- Sixty a year, two per gantry: one at each end of a carriage's travel under a box beam.
- Holds a bought rubber buffer, 50 mm in diameter and 40 mm high, with an M10 stud 16 mm long.
- Datum: the steel beam's flat underside, to which the stop is fixed for good.
- The buffer's axis is level, 58 mm below the datum, and points along the beam. There it meets the edge of the carriage's 25 mm plate.
- Worst load: the drive runs on and pushes with 9 kN on the buffer.
- Cable plugs on the carriage pass underneath, 105 mm below the datum.

Something stiff has to hang from the beam and offer a flat face to the buffer. A piece of hollow section does this with one saw cut at each end and one tapped hole, where a 10 mm plate would need a rib behind it.

I use 100 × 80 × 8 mm in S235, with the 100 mm side along the push, and weld its upper end to the beam. The moment at the weld is 9,000 × 58 = 522,000 N mm. On the tube's 62,000 mm³ that is 8 MPa. The face behind the buffer works harder. Each half of the push acts about 25 mm from the middle of a side wall, which makes 4,500 × 25 = 112,500 N mm. If only 64 mm of the face's height carries this, less the 10 mm hole, 54 × 8² / 6 = 576 mm³ sees 195 MPa. S235 yields at 235 MPa, and the stiff corners take a share, so the stop will outlast the rubber, but the wall must not be thinner.

It is 90 mm long. The buffer's lower edge lies 83 mm down, which leaves 7 mm of face below it and 15 mm of air above the passing plugs. The M10 thread is cut through the 8 mm wall, and the stud's end stands free inside the tube. The open lower end lets paint and water out.

The part in CadQuery (millimetres):

```python
"""Beam stop. z = 0 is its open lower end, the beam's underside lies at z = 90, and the buffer stands on the +x face."""

import cadquery as cq

TIE_TUBE = (100, 80, 8, 16)
BEAM_Z = 2410
BEAM_STOP_L = 90
CARRIAGE_Z = 2340


def tube(size, length):
    """A hollow section along z."""
    width, height, wall, corner = size
    outer = cq.Workplane("XY").rect(width, height).extrude(length).edges("|Z").fillet(corner)
    inner = (
        cq.Workplane("XY")
        .rect(width - 2 * wall, height - 2 * wall)
        .extrude(length)
        .edges("|Z")
        .fillet(corner - wall)
    )
    return outer.cut(inner)


BUFFER_DROP = BEAM_Z - CARRIAGE_Z - 12

result = (
    tube(TIE_TUBE, BEAM_STOP_L)
    .copyWorkplane(cq.Workplane("YZ", origin=(TIE_TUBE[0] / 2, 0, BEAM_STOP_L - BUFFER_DROP)))
    .circle(10 / 2)
    .cutBlind(-TIE_TUBE[2])
)
```
